- A ring in the rear end of a drone's fuselage, to which the detachable tail is bolted. Five a year.
- Datum: the joint face, at the height of the shells' seam on the centreline; mm.
- The thin plastic shells surround it: about 105 inside to each side, 45 above and 85 below. A longeron 4 thick ends here at each side, on the seam.
- The tail's four M4 bolts enter at 72 to each side, 12 above and 46 below. They come from behind and below, 25° off the fuselage's axis, so that a key reaches them through the belly.
- A gas cylinder 120 across must pass out aft, about 20 below the datum.
- A three-pin socket, 10 x 4.4, sits 86 to each side and 2 below. A 3 mm cord ties off near the lower port edge.
- Loads: 26 N m of bending and 15 N m of twist.

The bolts' rows are 58 mm apart, so 26 N m asks 26 / 0.058 / 2 = 225 N of each bolt along the fuselage, which is 225 / cos 25° = 248 N along its slant. Slanted seats, a fitted outline and thin ribs in one piece suit powder printing in PA12, with no tool to pay for at five a year.

A skirt 1.2 mm thick laps 24 mm into the shells for glue. The joint face is a 2.5 mm web with a 124 mm hole, 20 mm below the datum, so the cylinder passes with 2 mm all round.

Each bolt has an 11 mm boss along its own slant, bored for a melted-in thread insert. A 1.6 mm rib behind each pair ties the bosses to web and skirt.

Two 8 mm pegs, 172 mm apart, take the twist: 15 / 0.172 = 87 N each. Two pulling bolts also push the tail upward by their slant, 225 x tan 25° = 105 N on each peg if friction gives no help. Together that is 192 N, or 4 MPa of shear in a peg, which PA12 bears easily. They stand out 6 mm, with a 2 mm chamfer to lead the tail on. Notches take the longerons, and small openings the sockets and the cord.

The model, in CadQuery:

```python
"""Cone frame. A ring that laps the end of both shells, with a rib behind each pair of the tail's bolts and two pegs for its twist.

The origin is the fuselage's nose at the seam's height, so the joint face lies at y = 1960; +x is to port, +y aft and +z up.
"""

from math import cos, pi, radians, sin
import cadquery as cq

SIDES = (1, -1)
BOND, PLAY = 0.1, 0.2  # a glue line; the play of a tab in its slot
PLY = 4
HULL_WALL = 1.1
HULL = (  # y, half width, crown, keel, and how flat the upper and the lower flanks are
    (0, 3.5, 4, 3, 0, 0), (30, 22, 27, 14, 0, 0.006), (80, 49, 55, 31, 0, 0.015), (150, 77, 81, 50, 0, 0.025),
    (245, 96, 120, 66, 0.003, 0.035), (345, 102, 153, 77, 0.01, 0.04), (445, 105, 163, 84, 0.018, 0.04),
    (600, 106, 156, 89, 0.027, 0.037), (800, 106, 132, 91, 0.035, 0.033), (1090, 104, 90, 92, 0.052, 0.032),
    (1400, 103, 74, 92, 0.055, 0.032), (1700, 103, 61, 91, 0.053, 0.025), (1950, 106, 47, 87, 0.042, 0.01),
    (2100, 109, 35, 78, 0.026, 0.002), (2250, 107, 18, 52, 0.01, 0), (2388, 97, 2, 2, 0, 0))
CONE_Y = 1960
CONE_LAP, CONE_WEB, CONE_RIB = 24, 2.5, 1.6  # the cone unbolts from a ring in the shells' end to let the cylinder out
CONE_BOLT_X = 72
CONE_BOLT_Z = (12, -46)
CONE_BOLT_LEAN = 25
CONE_PEG, CONE_PEG_D, CONE_PLUG, CORD_EYE = (86, -22), 8, (86, -2), (52, -64)
CONE_WAY = (124, -20)


def steps(start, end, count):
    return [start + (end - start) * k / count for k in range(count + 1)]


def batten(rows):
    """The slopes, at each row, of the curves that a drawing batten takes through the rows."""
    gaps = [b[0] - a[0] for a, b in zip(rows, rows[1:])]
    rates = [[(v - u) / h for u, v in zip(a, b)] for a, b, h in zip(rows, rows[1:], gaps)]
    slopes = [*rates, rates[-1]]
    for _ in range(40):
        for k, (g, h) in enumerate(zip(gaps, gaps[1:]), 1):
            slopes[k] = [(h * (3 * p - a) + g * (3 * q - b)) / (2 * (g + h)) for p, q, a, b in zip(rates[k - 1], rates[k], slopes[k - 1], slopes[k + 1])]
        for end, inner in ((0, 1), (-1, -2)):
            slopes[end] = [(3 * p - a) / 2 for p, a in zip(rates[end], slopes[inner])]
    return slopes


HULL_SLOPES = batten(HULL)


def smooth(rows, slopes, at):
    """The rows' values at a station between them."""
    k = min(max(sum(r[0] <= at for r in rows) - 1, 0), len(rows) - 2)
    h = rows[k + 1][0] - rows[k][0]
    t = (at - rows[k][0]) / h
    return [(1 + 2 * t) * (1 - t) ** 2 * a + t * (1 - t) ** 2 * h * p + t * t * (3 - 2 * t) * b + t * t * (t - 1) * h * q
            for a, b, p, q in zip(rows[k], rows[k + 1], slopes[k], slopes[k + 1])][1:]


def hull_point(y, turn, half, inset=0):
    """A point of the upper (1) or lower (-1) half; turn runs from 0 at the port seam to pi."""
    def on(y, t):
        width, crown, keel, upper, lower = smooth(HULL, HULL_SLOPES, y)
        height, k = (crown, upper) if half > 0 else (keel, lower)
        return cq.Vector(width * (cos(t) + k * cos(3 * t)) / (1 + k), y, height * (sin(t) - k * sin(3 * t)) / (1 + k))
    normal = (on(y + 0.5, turn) - on(y - 0.5, turn)).cross(on(y, turn + 0.001) - on(y, turn - 0.001)).normalized()
    p = on(y, turn) - cq.Vector(normal.x, 0, normal.z) * (inset / (1 - normal.y ** 2))
    return cq.Vector(p.x, y, half * p.z)


def hull_arch(y, half, inset):
    points = [hull_point(y, t, half, inset) for t in steps(0, pi, 20)]
    return cq.Edge.makeSpline(points, parameters=list(range(len(points))))


def hull_section(y, inset):
    return cq.Wire.assembleEdges([hull_arch(y, half, inset) for half in (1, -1)])


def inside(wall, end):
    sections = [hull_section(y, HULL_WALL + BOND + wall) for y in (CONE_Y - CONE_LAP - wall, end)]
    return cq.Workplane(obj=cq.Solid.makeLoft(sections, True))


lean = radians(CONE_BOLT_LEAN)
CONE_BOLTS = [cq.Workplane(cq.Plane((s * CONE_BOLT_X, CONE_Y, z), (1, 0, 0), (0, cos(lean), -sin(lean))))
              for s in SIDES for z in CONE_BOLT_Z]  # the key reaches them through the belly
joint = cq.Workplane("XZ", origin=(0, CONE_Y, 0))


def both(x, z):
    return [(s * x, z) for s in SIDES]


room = inside(1.2, CONE_Y - CONE_WEB)
room = room.cut(joint.pushPoints(both(CONE_BOLT_X, 0)).rect(CONE_RIB, 200).extrude(2 * CONE_LAP))
for at in CONE_BOLTS:
    room = room.cut(at.circle(11 / 2).extrude(-13))

piece = (
    inside(0, CONE_Y)
    .cut(room)
    .cut(joint.moveTo(0, CONE_WAY[1]).circle(CONE_WAY[0] / 2).extrude(CONE_WEB))
    .cut(joint.moveTo(*CORD_EYE).circle(4 / 2).extrude(CONE_WEB))
)
for at in CONE_BOLTS:
    piece = piece.cut(at.workplane(offset=2).circle(5 / 2).extrude(-13.5))
piece = (
    piece
    .cut(joint.workplane(offset=CONE_WEB).pushPoints(both(105, 0)).rect(30, PLY + PLAY).extrude(2 * CONE_LAP))
    .cut(joint.pushPoints(both(*CONE_PLUG)).rect(10 + PLAY, 4.4 + PLAY).extrude(2 * CONE_LAP))
    .union(joint.pushPoints(both(*CONE_PEG)).circle(CONE_PEG_D / 2).extrude(-6))
    .edges(">Y").chamfer(2)
)

result = piece
```
